- Carries a drone's arm on its frame; one design for all four corners.
- Datum: where the arm's axis leaves the block. x runs out along the arm, y lies level, z is up.
- Arm stub: 50 mm tube, seated from x = -36 to 0, cross-screwed with M5 at x = -18 from above and below. Cables run on inward through a 36 mm way.
- Frame beam: an upright face that crosses the axis at x = -58.7, at 50° to it; its x grows with y.
- Gussets, 3 mm thick, lie at z = ±30. Holes (x, y): M5 clearance at (-8, -27), (-66, -27), (-8, 46); 6 mm for 12 mm spring pins at (-47, -25), (-15, 31).
- Antenna: M6 stud from below at (-43, 0), its lead joining the cables.
- Load: 540 N upward at x = 772.
- Outdoors. 480 a year.

The load makes 540 N × 0.772 m = 417 N m at the face. Over a 36 mm seat in a 50 mm bore the peak pressure is 6M/(D·L²) = 39 MPa, so 6061 is enough. I mill it from plate and bore the seat, because the arm's angle depends on that fit.

Seen from above the block is a triangle that fills the corner between arm and beam. Its two sharp points are cut back to 4 mm lands. The bore leaves only 5 mm of metal above and below, but the gussets lie on those faces.

The moment passes into the gussets as about 6.6 kN each, 63 mm apart. Two spring pins a face take it at 3.3 kN each, or some 61 MPa over 9 mm of depth. Three M5 threads a face only clamp. Both faces have the same pattern, so the block can be turned over for the other side. The antenna's hole runs right through, and opens into the cable way.

The model, in FreeCAD:

```python
"""Corner block."""

import math
import FreeCAD as App
import Part
from FreeCAD import Vector

SIDES = (-1, 1)
PITCH = {3: 0.5, 4: 0.7, 5: 0.8, 6: 1, 8: 1.25}  # ISO 261 coarse threads
CLEAR = {3: 3.4, 4: 4.5, 5: 5.5, 6: 6.6, 8: 9}  # ISO 273 clearance holes
BEAM_W = 30
BEAM_H = 60
BEAM_X = 180
BEAM_OUT = BEAM_X + BEAM_W / 2
BEAM_TOP = BEAM_H / 2
SHEET = 3.04
GUSSET_TOP = BEAM_TOP + SHEET
FRAME_PIN = (6, 12)
BLOCK_PINS = ((-47, -25), (-15, 31))
ARM_ROOT = (240, 277)
ARM_ANGLE = 40
TUBE_D = 50
BLOCK_SIDE, BLOCK_LAND = 33, 4
BLOCK_SCREWS = ((-8, -27), (-66, -27), (-8, 46))
WHIP_AT = (-43, 0)
STUB_IN = -36
STUB_SCREW = -18
CABLE_BORE = 36

XY = App.Placement()
YZ = App.Placement(Vector(0, 0, 0), App.Rotation(Vector(1, 1, 1), 120))  # x along y, normal +x


def prism(corners, low, high):
    """Extrudes an outline of corners (x, y)."""
    points = [Vector(x, y, low) for x, y in corners]
    outline = Part.makePolygon(points + points[:1])
    return Part.Face(outline).extrude(Vector(0, 0, high - low))


def holes(shape, centres, d, low, high, plane=XY):
    for x, y in centres:
        tool = Part.makeCylinder(d / 2, abs(high - low), Vector(x, y, min(low, high)))
        shape = shape.cut(tool.transformed(plane.toMatrix()))
    return shape


def bore(shape, d, low, high, plane=XY):
    return holes(shape, [(0, 0)], d, low, high, plane)


def tapped(shape, centres, size, face, depth):
    """Blind threads from a face (a negative depth goes down), drilled three pitches deeper."""
    shape = holes(shape, centres, size, face, face + depth)
    return holes(shape, centres, size - PITCH[size], face, face + depth + math.copysign(3 * PITCH[size], depth))


def lead_in(shape, d, face, plane=XY, size=0.5):
    """A chamfer at the mouth of a bore."""
    tool = Part.makeCone(d / 2, d / 2 + size, size, Vector(0, 0, face - size))
    return shape.cut(tool.transformed(plane.toMatrix()))


def block_outline(land=0):
    """The corner block in arm coordinates: a triangle between its face and the side beam, with its two points cut back."""
    slope, depth = math.tan(math.radians(ARM_ANGLE)), (ARM_ROOT[0] - BEAM_OUT) / math.cos(math.radians(ARM_ANGLE))
    heel, toe = slope * (land - BLOCK_SIDE) - depth, (depth - land) / slope
    return [(heel, land - BLOCK_SIDE), (heel, -BLOCK_SIDE), (0, -BLOCK_SIDE), (0, toe), (-land, toe)]


block = prism(block_outline(BLOCK_LAND), -BEAM_TOP, BEAM_TOP)
block = bore(block, TUBE_D, STUB_IN, 0, YZ)
block = bore(block, CABLE_BORE, -100, 0, YZ)
block = lead_in(block, TUBE_D, 0, YZ)
block = holes(block, [(STUB_SCREW, 0)], CLEAR[5], -BEAM_TOP, BEAM_TOP)
for side in SIDES:
    block = tapped(block, BLOCK_SCREWS, 5, side * BEAM_TOP, -side * 11)
    block = holes(block, BLOCK_PINS, FRAME_PIN[0], side * BEAM_TOP, side * (GUSSET_TOP - FRAME_PIN[1] - 0.5))
block = holes(block, [WHIP_AT], 6, -BEAM_TOP, BEAM_TOP)

result = block
Part.show(result)
```
